- Fixed half of an outer-rotor motor that lifts a drone: carries stator and shaft bearings.
- Datum: rotor axis, on the flat 66 mm wide shelf that the base stands on. M4 screws come from below at (±18, ±28).
- Stator: 36 mm bore, 96 mm outside, from 20 to 40 mm up. Windings hang to 17.5 mm, out to a 45 mm radius.
- Bearings: two 6001 (12 × 28 × 8), at 6 to 14 and 32 to 40 mm. The lower is fixed; the upper slides on a wave washer that needs 1.5 mm beneath it. A 16 mm spacer turns between them.
- The rotor's rim, 106 mm outside, turns from 19 mm up.
- Three-phase plug: enters from −x, 10.5 mm up, in a 12 mm grommet.
- Lift 250 N, torque 11 N m, rain.
- 600 a year.

Both bearing seats and the stator's seat must share one axis, so this is a turned piece, in 6061-T6. At 600 a year a casting tool would still leave all the seats to be machined.

A central tube holds the bearings inside and the stator outside, with a 4 mm wall between. The lower bearing goes in from below against a shoulder, so lift presses it home. The upper seat is slightly larger and lets its bearing move.

Round the tube a stepped well gives the windings more than 10 mm of room and leaves a 7 mm floor for the M4 threads. The torque puts only 11 / 0.033 / 4 = 83 N on each screw.

The rim is 106 mm across and stops 1 mm under the rotor. Below it the outside tapers to an 80 mm foot. Four 5 mm holes drain the well just beyond the shelf's edges.

The model, in FreeCAD:

```python
"""Motor base, on the rotor axis; z counts from 25 mm below the top of the shelf that it stands on."""

import math
import FreeCAD as App
import Part
from FreeCAD import Vector


def polar(r, angle):
    return (r * math.cos(math.radians(angle)), r * math.sin(math.radians(angle)))


def corners(x, y):
    return [(i * x, j * y) for i in (-1, 1) for j in (-1, 1)]


SHELF_Z = 25
MOTOR_SCREWS = corners(18, 28)
MOTOR_D, BASE_FOOT, BASE_TOP, BASE_FLOOR, BASE_BOSS = 106, 40, 43, 32, 20
BEARING_D = 28
BEARING_W = 8
BEARING_ZS = (31, 57)
SEAT_R, SLIDE_R = 13.99, 14.005  # the lower is fixed in an N7 seat; the upper slides in an H7 seat, on a wave washer
WAVE_ROOM = 1.5
WAVE_Z = BEARING_ZS[1] - WAVE_ROOM
STATOR_Z = 45
STATOR_BORE = 36
BASE_PROFILE = [(BEARING_D / 2 + 0.5, SHELF_Z), (BASE_FOOT, SHELF_Z), (MOTOR_D / 2, 37), (MOTOR_D / 2, BASE_TOP), (BASE_BOSS, BASE_TOP), (BASE_BOSS, STATOR_Z), (STATOR_BORE / 2 - 0.02, STATOR_Z),
                (STATOR_BORE / 2 - 0.02, 65), (STATOR_BORE / 2 - 0.5, 65.5), (BEARING_D / 2 + 0.5, 65.5), (SLIDE_R, 65), (SLIDE_R, WAVE_Z), (11, WAVE_Z),
                (11, BEARING_ZS[0] + BEARING_W), (SEAT_R, BEARING_ZS[0] + BEARING_W), (SEAT_R, SHELF_Z + 0.5)]
BASE_WELLS = [(50.5, 38), (45, BASE_FLOOR)]  # radius and floor of the two steps round the bearing tube
BASE_VENTS, BASE_VENT_D, PHASE_Z, PHASE_D, PHASE_DEPTH = [polar(37, a) for a in (78, 102, 258, 282)], 5, 35.5, 12, 11


def lathe(profile):
    """A round piece, from the (r, z) corners of its half section."""
    points = [Vector(r, 0, z) for r, z in profile]
    half = Part.Face(Part.makePolygon(points + points[:1]))
    return half.revolve(Vector(0, 0, 0), Vector(0, 0, 1), 360)


def sink(at, d, depth):
    return Part.makeCylinder(d / 2, depth, at, Vector(0, 0, -1))


base = lathe(BASE_PROFILE)
for r, floor in BASE_WELLS:
    well = Part.makeCylinder(r, BASE_TOP - floor, Vector(0, 0, floor))
    boss = Part.makeCylinder(BASE_BOSS, BASE_TOP - floor, Vector(0, 0, floor))
    base = base.cut(well.cut(boss)).removeSplitter()
for x, y in MOTOR_SCREWS:
    base = base.cut(sink(Vector(x, y, BASE_FLOOR), 4, 8))
for x, y in BASE_VENTS:
    base = base.cut(sink(Vector(x, y, BASE_FLOOR), BASE_VENT_D, 8))

# the phase wires' hole starts 1 mm outside the wall and ends in a drill point
inward = Vector(1, 0, 0)
base = base.cut(Part.makeCylinder(PHASE_D / 2, PHASE_DEPTH + 1, Vector(-MOTOR_D / 2 - 1, 0, PHASE_Z), inward))
base = base.cut(Part.makeCone(PHASE_D / 2, 0, 0.3 * PHASE_D, Vector(-MOTOR_D / 2 + PHASE_DEPTH, 0, PHASE_Z), inward))

result = base.removeSplitter()
Part.show(result)
```
